- One of four uprights on the base of a folding bed. Each carries a deck hinge.
- Datum: the axis of the horizontal 25 mm square steel base tube, whose end turns up into this part at a right angle.
- A hinge plate, 25 mm wide, is welded flat on the inboard face. It starts 147 mm up and holds the hinge axis 198.5 mm up.
- A screw head, 16 mm across and 4.4 high, stands on the hinge plate's outboard face at that axis, above this part. A key must reach it from outside.
- A stop plate, 30 mm high and centred 162 mm up, is welded on the face toward the bed's end.
- The top is closed by a press-in cap with a 2.5 mm head, made for a 22.6 mm square bore.
- Load: 1,000 N down, 31.5 mm inboard of the axis.
- 80,000 a year.

Two neighbours set the height. The post must back the whole stop plate, which ends 177 mm up, and it must stay under the screw head, whose lower edge is at 190.5 mm. It ends at 177 mm. With the cap on, 11 mm stays free below the head.

The section is 25 x 25 x 1.2 mm S235 tube. It matches the base tube's faces and gives the 22.6 mm bore that the cap needs. The offset load bends it by 1,000 x 31.5 = 31.5 N·m, about 38 MPa on a section modulus of 820 mm³, plus 9 MPa direct. That is low against 235 MPa.

The foot is cut at 45° to make a mitre with the base tube, so the corner closes without an open end. The top is sawn square for the cap. Both cuts are plain saw work, and the part is powder coated after welding.

CAD program (CadQuery, mm):

```python
"""Post, lying along +X: x = 0 is the base tube's axis, +X is up and +Z outboard. POST_TOP and BASE_Z are heights above the floor."""

import cadquery as cq

TUBE = 25
WALL = 1.2
TUBE_R = 2.4
POST_TOP = 266
CASTOR_H = 75
RIVET_NUT_FLANGE = 1.5
HALF = TUBE / 2
BASE_Z = CASTOR_H + RIVET_NUT_FLANGE + HALF
POST_L = POST_TOP - BASE_Z
length = POST_L
w = TUBE
h = TUBE
wall = WALL

outer = (
    cq.Workplane("YZ", origin=(-h, 0, 0))
    .rect(w, h)
    .extrude(length + h)
    .edges("|X")
    .fillet(TUBE_R)
)
bore = (
    cq.Workplane("YZ", origin=(-h, 0, 0))
    .rect(w - 2 * wall, h - 2 * wall)
    .extrude(length + h)
    .edges("|X")
    .fillet(TUBE_R - wall)
)

# 45 degree mitre at the foot, square cut at the other end
mitre = (
    cq.Workplane("XZ")
    .polyline([(-h, h), (h, -h), (-h, -h)])
    .close()
    .extrude(w, both=True)
)

result = outer.cut(bore).cut(mitre)
```
